- Centres a swinging robot link sideways between two ball bearings, one piece on each side. It turns with the link.
- From the link's middle plane: the link's flat side is at 9.5, the bearing's inner face at 16.0.
- The link should keep about 0.1 of float each way.
- A 10 mm shaft passes through link, spacers and bearings. It goes in last, from one end, so the spacer has to wait in line for it.
- The bearing sits in a 22 mm bore that runs right through the cheek of a block. The cheek's inner face is at 11.
- The bearing's inner ring is 13.8 across; its outer ring stands still and must not be touched.
- Side load up to 90 N. Dry, indoor use.
- Eighteen a year.

The gap is 6.5 and the float 0.1, so the spacer is 6.4 long. That length is what matters, and a lathe holds it easily, so it is turned from 6061.

Before the shaft is in, nothing would hold a small ring in place. I make the body 21.4 across, so that it rests in the cheek's own 22 bore, nearly in line. Once it is on the shaft it turns free in there, with about 0.3 all round.

A body that wide would rub on the outer ring. The last 1 mm is therefore a nose of 13, which meets only the inner ring. The nose face has about 39 mm², so 90 N presses with 2.3 MPa. The bore is 10.1, with a 0.4 lead-in at both ends to catch the shaft as it comes through.

CAD program (CadQuery, mm):

```python
"""Link spacer."""

import cadquery as cq

BEARING = {"698": (8, 19, 6), "6900": (10, 22, 6), "F686": (6, 13, 5), "F6900": (10, 22, 6), "F6902": (15, 28, 7)}  # bore, outside, width
LEAD_IN = 0.4
FORK_BLOCK_W = 44
LINK_T = 19
LINK_SPACER_D, LINK_SPACER_NOSE, LINK_FLOAT = 21.4, 1, 0.1
SHAFT_D = 10
SHAFT_COLLAR = 13


def make_link_spacer():
    """Between the link and a bearing, whose inner ring alone its nose touches. The cheek's bore keeps it in line until the shaft is in."""
    foot, nose = LINK_T / 2, FORK_BLOCK_W / 2 - BEARING["F6900"][2] - LINK_FLOAT
    return (
        cq.Workplane("XY", origin=(0, 0, foot))
        .circle(LINK_SPACER_D / 2)
        .extrude(nose - LINK_SPACER_NOSE - foot)
        .faces(">Z")
        .workplane()
        .circle(SHAFT_COLLAR / 2)
        .extrude(LINK_SPACER_NOSE)
        .faces(">Z")
        .workplane()
        .hole(SHAFT_D + 0.1)
        .faces("<Z")
        .edges()
        .chamfer(LEAD_IN)
        .faces(">Z")
        .edges(cq.selectors.RadiusNthSelector(0))
        .chamfer(LEAD_IN)
    )


result = make_link_spacer()
```
